- Closes the top of a frame corner on a large outdoor multirotor, and carries a cable junction block.
- Datum: middle of the corner block's top face, which is 148 mm square, with a 104 mm square opening.
- The block has four M4 threads at x, y = ±63 mm, only 4.5 mm deep.
- The junction block stands on top, 80 x 80 x 36 mm and 0.3 kg, with M4 threads in its underside at x = ±25, y = 0. It is fitted before the lid goes on.
- Loads: that block, the tug of its cables, and rotor vibration. Splash cover only, no seal asked.
- 8 a year.

The load is a 0.3 kg block, so a flat plate does. I laser-cut it from 2 mm 5052 sheet and paint it. At 144 mm square with 8 mm corners it stays 2 mm inside the corner block's edge all round, and still overlaps the opening by 20 mm a side.

The shallow threads fix the screws: an M4 x 6 through 2 mm of sheet reaches 4 mm into the 4.5 mm of thread. A thicker lid with the same screw would lose grip, and a longer screw would run out of thread.

Two 4.5 mm holes at x = ±25 take the junction block's screws from below. Their heads hang in the opening, where there is room, so the lid lies flat. Block and lid then go on as one, with four screws that can be reached from above.

CAD program (FreeCAD, mm):

```python
"""Node lid."""

import FreeCAD as App
import Part
from FreeCAD import Vector

HUB = 148
LID_T = 2
LID_PITCH = 126
CLEAR = {3: 3.4, 4: 4.5, 5: 5.5, 6: 6.6, 8: 9, 10: 11, 12: 13.5, 16: 17.5}
SIDES = (1, -1)
JUNCTION_BLOCK_FEET = [(-25, 0), (25, 0)]


def grid(dx, dy, z=0, at=(0, 0)):
    return [Vector(at[0] + i * dx / 2, at[1] + j * dy / 2, z) for i in SIDES for j in SIDES]


def rounded(w, h, r, t):
    plate = Part.makeBox(w, h, t, Vector(-w / 2, -h / 2, 0))
    corners = [e for e in plate.Edges if e.BoundBox.ZLength > t / 2]
    return plate.makeFillet(r, corners)


lid = rounded(HUB - 4, HUB - 4, 8, LID_T)
spots = grid(LID_PITCH, LID_PITCH) + [Vector(u, v, 0) for u, v in JUNCTION_BLOCK_FEET]
lid = lid.cut([Part.makeCylinder(CLEAR[4] / 2, LID_T, spot) for spot in spots])

result = lid
Part.show(result)
```
